A thin bearing, 50.8 x 63.5 x 6.35, carries the turning half of a desktop robot arm. This part fixes its inner ring to a plastic roof. Heights are from the roof's seat, on which the ring also stands. The roof offers a 36 mm spigot, 2 high, and four M3 inserts, 4 deep, on a 42.6 circle. Above, the turning half leaves room up to height 8, but a 34 mm boss in its middle comes down to 2.5. The inner ring ends at 56.9 diameter, and the outer one must stay free. The joint holds a tilting moment of 2 N m. We build 50 a year.

The ring is thin and takes its roundness from whatever it sits on, so I turn this part from 6061 tube. A plastic seat would creep under the press. The outside is 50.82, a 0.02 press in the ring. A 1 mm lip of 54.8 diameter reaches over the ring and holds it down, and stays clear of the outer ring.

The bore is 36.2. It locates on the 36 mm spigot and lets the 34 mm boss turn inside. Four M3 x 8 screws stand on a floor 4.5 thick, which leaves 3.5 mm in the inserts. A recess above the floor sinks their 1.65 mm heads below the top, at 7.35, so nothing rubs. When the arm points over one screw, the tilt pulls the opposite one by 2 / 0.0426 = 47 N, which is little for M3.

The model, in FreeCAD:

```python
"""Bearing hub. Holds the waist bearing's inner ring down on the roof"""

import math
import FreeCAD as App
import Part
from FreeCAD import Vector

M3_CLEAR = 3.4
WAIST_BEARING = (50.8, 63.5, 6.35, 56.9)  # KA020XP0, four-point contact: takes weight, belt pull and tilting moment
WAIST_BORE, _, WAIST_W, _ = WAIST_BEARING
METAL_PRESS = 0.02
BEARING_LIP, LIP_W, RING_EDGE = 1, 2, 0.3
HUB_BORE, HUB_SCREW_R, HUB_T, HUB_WALL = 36.2, 21.3, 4.5, 1


def polar(r, angle):
    return r * math.cos(math.radians(angle)), r * math.sin(math.radians(angle))


HUB_SCREWS = [polar(HUB_SCREW_R, a) for a in (45, 135, 225, 315)]


def turned(*points):
    """A half section (radius, z), revolved about Z."""
    outline = [Vector(x, 0, z) for x, z in points]
    half = Part.Face(Part.makePolygon(outline + outline[:1]))
    return half.revolve(Vector(0, 0, 0), Vector(0, 0, 1), 360)


r, bore, lip, top, c = (WAIST_BORE + METAL_PRESS) / 2, HUB_BORE / 2, WAIST_BORE / 2 + LIP_W, WAIST_W + BEARING_LIP, RING_EDGE
recess = WAIST_BORE / 2 - HUB_WALL
hub = turned((bore + c, 0), (r - c, 0), (r, c), (r, WAIST_W), (lip, WAIST_W), (lip, top), (recess, top), (recess, HUB_T), (bore, HUB_T),
             (bore, c))
hub = hub.cut([Part.makeCylinder(M3_CLEAR / 2, HUB_T + 2, Vector(x, y, -1)) for x, y in HUB_SCREWS])

result = hub
Part.show(result)
```
